Under the arm of an outdoor wall lantern, a vertical hub ends in a flat face 21.6 mm across. An M10 x 1 threaded tube with a 7 mm bore stands 10 mm out of it. An ornament is wanted that screws onto this tube, closes the hub to the eye and finishes the lantern's lower end. Rain that gets into the hollow arm runs down through the tube and must be able to leave. The ornament carries only its own weight. 10,000 a year are needed, in the same old gold as the lantern's other metalwork.

Water has to pass through, so the finial is hollow from end to end. The hole widens from 5 mm at the bottom to 8.8 at the top, which gives a single core its draft and leaves no ledge for water. It is die cast in A380, parted through the axis with one slide, then tapped, tumbled and powder coated with the thread plugged, as 0.08 mm of coat on its flanks would keep the tube out.

The top is drilled out and threaded M10 x 1 for 11.6 mm, so the 10 mm of tube goes in fully and the finial closes against the hub. Its upper edge is 20.6 mm across at most, just inside the hub's face, so a small error of centring doesn't show.

The profile is plain turned work, 29 mm high, with a waist and a lower bead. The waist lies below the full thread, where about 2 mm of wall remains round the drilled hole.

The part in CadQuery (millimetres):

```python
"""Tail finial, as it hangs: z = 0 is its lower end, and the hub's face lies at z = 29."""

import cadquery as cq

PITCH = 1  # M10 x 1 is the lamp-tube thread
HUB_FOOT = 29
FILM = 0.08  # powder coat between finial and hub
TAIL_H = HUB_FOOT - FILM
HUB_THREAD = 11.6


def tapped(d, thread):
    """A tapped hole, downward from z = 0."""
    core, depth = (d - PITCH) / 2, thread + 1.6 * PITCH
    return (
        cq.Workplane("XZ")
        .polyline([(0, -depth - 0.6 * core), (core, -depth), (core, -thread), (d / 2, -thread), (d / 2, 0), (0, 0)])
        .close()
        .revolve(360, (0, 0, 0), (0, 1, 0))
    )


tail = (
    cq.Workplane("XZ")
    .moveTo(0, 0)
    .lineTo(2.5, 0)
    .lineTo(7.5, 0.7)
    .sagittaArc((9.3, 5.5), -1.2)
    .sagittaArc((6.4, 14), 0.3)
    .sagittaArc((10.3, TAIL_H - 0.8), 0.6)
    .lineTo(9.8, TAIL_H)
    .lineTo(0, TAIL_H)
    .close()
    .revolve(360, (0, 0, 0), (0, 1, 0))
)

# also the drain
core = (
    cq.Workplane("XZ")
    .polyline([(0, 0), (2.5, 0), (4.4, TAIL_H), (0, TAIL_H)])
    .close()
    .revolve(360, (0, 0, 0), (0, 1, 0))
)

result = tail.cut(core).cut(tapped(10, HUB_THREAD).translate((0, 0, TAIL_H)))
```
